The control box of a cart pulls out like a drawer, and the operator needs something to pull at each side of its face. Distances are from the face's middle and, for height, from the floor.

- Welded to the front of the 2 mm steel face, which ends 259 either way and 252 up.
- The recess wall stands at 263. A lock, 30 across and 130 up, reaches out to 230 and stands 20 out from the face. A bolt plate ends at 112 up.
- The face lies 43 mm behind the cart's end panel, and the grip must stay inside that.
- Pull: 200 N in all, half on each grip, by gloved fingertips.
- No sharp edges; powder coated with the box.
- 100 a year.

The end panel leaves the grip only 43 mm of depth. Behind the 10 mm bar of a bow handle that would be 33 mm at most, too narrow for a gloved hand. A hook for the fingertips fits: an angle folded from 2 mm DC01, the kind of sheet it is welded to.

One leg stands 20 mm out from the face, at 255 from the middle. The other is a 15 mm lip turned inward, which stops at 240 and leaves 10 mm to the lock. Behind the lip the fingers find 18 mm of depth, and the front stays 23 mm inside the end panel. The tab is 88 mm high, for four fingertips. Both tabs are welded on above the lock's height, from 147 to 235 up, and end 17 mm below the face's top edge. Directly above the bolt plate, from 114 to 202 up, they would be too low on the lock's side: no gloved finger passes the 10 mm beside the lock, which ends at 145 up, and the 57 mm above it take only two.

A pull of 100 N at about 8 mm from the upright bends the lip with 0.8 N m, or 14 MPa over its 88 mm. The tab is laser-cut, bent once with a 2 mm inside radius, and tumbled to take off its edges.

The part in CadQuery (millimetres):

```python
"""Grip tab. x runs along its finger lip, y back to the box's face.
The origin is its outer front corner at half height, 191 up from the floor, 255 from the face's middle and 20 in front of the face."""

import cadquery as cq

THIN = 2  # sheet thickness
GRIP = (88, 20, 15)

height, reach, lip = GRIP
result = (
    cq.Workplane("XY")
    .polyline([(0, 0), (lip, 0), (lip, THIN), (THIN, THIN), (THIN, reach), (0, reach)])
    .close()
    .extrude(height / 2, both=True)
    .edges(cq.selectors.NearestToPointSelector((0, 0, 0)))
    .fillet(2 * THIN)
    .edges(cq.selectors.NearestToPointSelector((THIN, THIN, 0)))
    .fillet(THIN)
)
```
